Each of a cart's two guide arms swings between a pair of these index plates and is locked by a 6.3 mm pin, 195 mm from the arm's pivot. The arm is 30 mm wide and must be set over at least 38° either side of straight, in steps of 4° or less. Four spacers with 8 mm ends join the two plates, and must also stop the arm. The upper plate is welded under the cart's deck, whose edge lies 94 mm from the front pivot and 85 mm from the rear one, measured along the straight-ahead line. The pin pushes on each plate with up to 500 N. It all runs in slurry, close to the floor; 240 plates a year.

I cut one flat arc from 5 mm 304 and use it in all four places. It spans 175 to 215 mm radius, so the pin's circle runs down the middle.

There are 23 holes of 6.5 mm at 3.5°, which covers 38.5° each way. They stand 11.9 mm apart and leave 5.4 mm of metal between them. The pin bears with 500 / (6.3 × 5) = 16 MPa.

The spacers' holes lie at 47° and 66°. With 12 mm spacers, the arm meets the inner ones at 40.8°, just past the last hole. The arc runs on to 70° because only beyond about 64° does its middle lie under the deck at both ends of the cart, and that is where it gets its weld.

CAD program (FreeCAD, mm):

```python
"""Quadrant."""

from math import cos, radians, sin

import FreeCAD as App
import Part
from FreeCAD import Vector


def polar(radius, angle):
    return Vector(radius * cos(radians(angle)), radius * sin(radians(angle)), 0)


PLATE = 5
QUADRANT_IN, QUADRANT_OUT, QUADRANT_R, QUADRANT_SPAN = 175, 215, 195, 70
INDEX_STEP, INDEX_HOLES, INDEX_D = 3.5, 23, 6.5
SPACER_ANGLES = (-66, -47, 47, 66)

outer_start, outer_mid, outer_end = [polar(QUADRANT_OUT, a) for a in (-QUADRANT_SPAN, 0, QUADRANT_SPAN)]
inner_start, inner_mid, inner_end = [polar(QUADRANT_IN, a) for a in (QUADRANT_SPAN, 0, -QUADRANT_SPAN)]
profile = Part.Wire([
    Part.Arc(outer_start, outer_mid, outer_end).toShape(),
    Part.LineSegment(outer_end, inner_start).toShape(),
    Part.Arc(inner_start, inner_mid, inner_end).toShape(),
    Part.LineSegment(inner_end, outer_start).toShape(),
])
plate = Part.Face(profile).extrude(Vector(0, 0, PLATE))

holes = []
for i in range(INDEX_HOLES):
    angle = INDEX_STEP * (i - INDEX_HOLES // 2)
    holes.append(Part.makeCylinder(INDEX_D / 2, PLATE + 2, polar(QUADRANT_R, angle) - Vector(0, 0, 1)))
for a in SPACER_ANGLES:
    holes.append(Part.makeCylinder(4.1, PLATE + 2, polar(QUADRANT_R, a) - Vector(0, 0, 1)))

result = plate.cut(holes)
Part.show(result)
```
